On this part an automaton's smith and anvil stand, and through it two push rods reach his arms. The datum is the centre of its underside, on a box of 90 x 64 mm outside and 82 x 56 mm inside, with screw holes on 74 x 48 mm. The box's right-hand wall has a notch 12.6 mm wide and 2.4 mm deep from the top, 2 mm into the wall. The rods are 6 mm thick with a flat 2.2 mm from the axis, facing the centre, and stand at y ±15.5. The higher of their 14 mm feet rises to 18.8 mm below the datum, and one tip to 54 mm above it, where it bears 0.2 N and some side force. The smith is screwed on at x -17 and -1. The stump stands at x 24, y -5; its foot is 1.6 mm deep, tapers from 21.2 to 18 mm and has a groove 9.2 mm wide, 1 mm behind its centre. One screw holds the stump at its centre. All screws are M3x10, with heads 5.5 mm wide and 3 mm high. We need 100 a year.

Side force at the rod's tip is the hard part. A hole through a 5 mm plate alone would multiply it by (2 x 49 + 5)/5 = 21. Guides that run 16 mm below the plate make the bore 21 mm long and the factor 5.7. They end 2.8 mm above the highest foot. A cone strengthens each guide's root, and the D-shaped bores have 0.3 mm of play.

The part is printed in PLA with its top on the bed and the guides upward, so the bores come out round. The corner counterbores then face the bed; a slot and a square, one layer deep each, let their floors bridge.

Lugs 2 mm deep centre the plate in the box, and a thick one fits the notch. The stump's seat is a shallow cone with a 9 mm bar left across it. The bar lies off centre, so the stump fits one way only. The heads of the figures' screws are sunk into the underside by 2.4 of their 3 mm.

The part in CadQuery (millimetres):

```python
"""Deck."""

import math

import cadquery as cq

RUN_PLAY = 0.3  # on the diameter
LEAD_IN = 0.4
LAYER = 0.2
CLEAR_D = 3.4
CBORE_D = 6.5
CBORE_DEPTH = 3.2
CLOSE_D = 3.2  # for the screws that locate the smith
BOX_L = 90
BOX_W = 64
WALL = 4
POST_PITCH_X = 74
POST_PITCH_Y = 48
DECK_LIP, DECK_T, DECK_R = 1.5, 5, 4
GUIDE_D, GUIDE_L = 11.5, 21
GUIDE_ROOT = 3  # cone round each guide's root
LUG_L, LUG_T, LUG_H, LUG_PITCH = 12, 3, 2, 40  # locate the deck in the box
NOTCH = 2  # one end lug reaches so far into the wall, so that the deck goes on one way only
UNDER_CBORE = 2.4  # for the screws of smith and stump
ROD_D = 6
ROD_Y = 15.5
ROD_FLAT = 2.2  # from the axis, toward the smith; the rod is printed on it, with its layers along the stem
SMITH_X = -9
SMITH_SCREW_PITCH = 16
STUMP_X = 24
STUMP_Y = -5
STUMP_D = 22
STUMP_SINK, BAR_W, BAR_Y = 1.6, 9, 1  # the stump's foot is sunk into the deck, astride a bar that lies off centre
CORNERS = [(i * POST_PITCH_X / 2, j * POST_PITCH_Y / 2) for j in (-1, 1) for i in (-1, 1)]
SMITH_SCREWS = [(i * SMITH_SCREW_PITCH / 2, 0) for i in (-1, 1)]


def level(z):
    """A workplane at height z that looks up."""
    return cq.Workplane("XY", origin=(0, 0, z))


def underside(x, y, z=0):
    """A place on a face that looks down."""
    return cq.Workplane(cq.Plane(origin=(x, y, z), xDir=(1, 0, 0), normal=(0, 0, -1)))


def d_section(d, flat, z):
    """A circle with a flat at its bottom."""
    x = math.sqrt((d / 2) ** 2 - flat**2)
    return (
        level(z)
        .moveTo(-x, -flat)
        .lineTo(x, -flat)
        .threePointArc((0, d / 2), (-x, -flat))
        .close()
        .val()
    )


def d_bore(d, flat, play, length):
    """A bore for a D section, from z = 0 to length, with a lead-in at z = 0, where the rod enters."""
    sections = [
        d_section(d + play + 2 * ease, flat + play / 2 + ease, z)
        for z, ease in ((0, LEAD_IN), (LEAD_IN, 0), (length, 0))
    ]
    return cq.Workplane(obj=cq.Solid.makeLoft(sections, True))


guide_end = DECK_T - GUIDE_L
seat_r, seat_depth = (STUMP_D + RUN_PLAY) / 2 - LEAD_IN, STUMP_SINK + 2 * LAYER

deck = (
    cq.Workplane("XY")
    .box(BOX_L + 2 * DECK_LIP, BOX_W + 2 * DECK_LIP, DECK_T, centered=(True, True, False))
    .edges("|Z")
    .fillet(DECK_R)
)

# Lugs that enter the box, and a thick one for its notch
deck = (
    deck.copyWorkplane(level(0))
    .rarray(BOX_L - 2 * WALL - RUN_PLAY - LUG_T, 1, 2, 1)
    .rect(LUG_T, LUG_L)
    .extrude(-LUG_H)
    .copyWorkplane(level(0))
    .pushPoints([(BOX_L / 2 - WALL - RUN_PLAY / 2, 0)])
    .rect(2 * NOTCH, LUG_L)
    .extrude(-LUG_H)
    .copyWorkplane(level(0))
    .rarray(LUG_PITCH, BOX_W - 2 * WALL - RUN_PLAY - LUG_T, 2, 2)
    .rect(LUG_L, LUG_T)
    .extrude(-LUG_H)
    .edges("<Z")
    .chamfer(LEAD_IN)
)

# Rod guides
deck = (
    deck.copyWorkplane(level(0))
    .pushPoints([(0, -ROD_Y), (0, ROD_Y)])
    .circle(GUIDE_D / 2)
    .extrude(guide_end)
)
for y in (-ROD_Y, ROD_Y):
    root = cq.Solid.makeCone(
        GUIDE_D / 2, GUIDE_D / 2 + GUIDE_ROOT, GUIDE_ROOT, cq.Vector(0, y, -GUIDE_ROOT)
    )
    deck = deck.union(cq.Workplane(obj=root))
rod_bore = d_bore(ROD_D, ROD_FLAT, RUN_PLAY, GUIDE_L).translate((0, ROD_Y, guide_end))
deck = deck.cut(rod_bore).cut(rod_bore.rotate((0, 0, 0), (0, 0, 1), 180))

# Seat for the stump's foot, with a bar left across it
seat = cq.Workplane(
    obj=cq.Solid.makeCone(
        seat_r - seat_depth, seat_r, seat_depth, cq.Vector(STUMP_X, STUMP_Y, DECK_T - seat_depth)
    )
)
bar = (
    cq.Workplane("XY")
    .box(STUMP_D, BAR_W, seat_depth, centered=(True, True, False))
    .translate((STUMP_X, STUMP_Y + BAR_Y, DECK_T - seat_depth))
)
deck = deck.cut(seat.cut(bar))

deck = (
    deck.copyWorkplane(level(DECK_T))
    .pushPoints(CORNERS)
    .cboreHole(CLEAR_D, CBORE_D, CBORE_DEPTH)
)

# A slot and a square, each one layer deep, bridge the counterbores' floors
cbore_floor = level(DECK_T - CBORE_DEPTH).pushPoints(CORNERS)
slots = (
    cbore_floor.circle(CBORE_D / 2)
    .extrude(-LAYER)
    .intersect(
        level(DECK_T - CBORE_DEPTH)
        .pushPoints(CORNERS)
        .rect(2 * CBORE_D, CLEAR_D + LAYER)
        .extrude(-LAYER)
    )
)
squares = (
    level(DECK_T - CBORE_DEPTH)
    .pushPoints(CORNERS)
    .rect(CLEAR_D + LAYER, CLEAR_D + LAYER)
    .extrude(-2 * LAYER)
)
deck = deck.cut(slots).cut(squares)

# Screw holes for smith and stump
deck = (
    deck.copyWorkplane(underside(SMITH_X, 0))
    .pushPoints(SMITH_SCREWS)
    .cboreHole(CLOSE_D, CBORE_D, UNDER_CBORE)
    .copyWorkplane(underside(STUMP_X, STUMP_Y))
    .pushPoints([(0, 0)])
    .cboreHole(CLEAR_D, CBORE_D, UNDER_CBORE)
)

result = deck
```
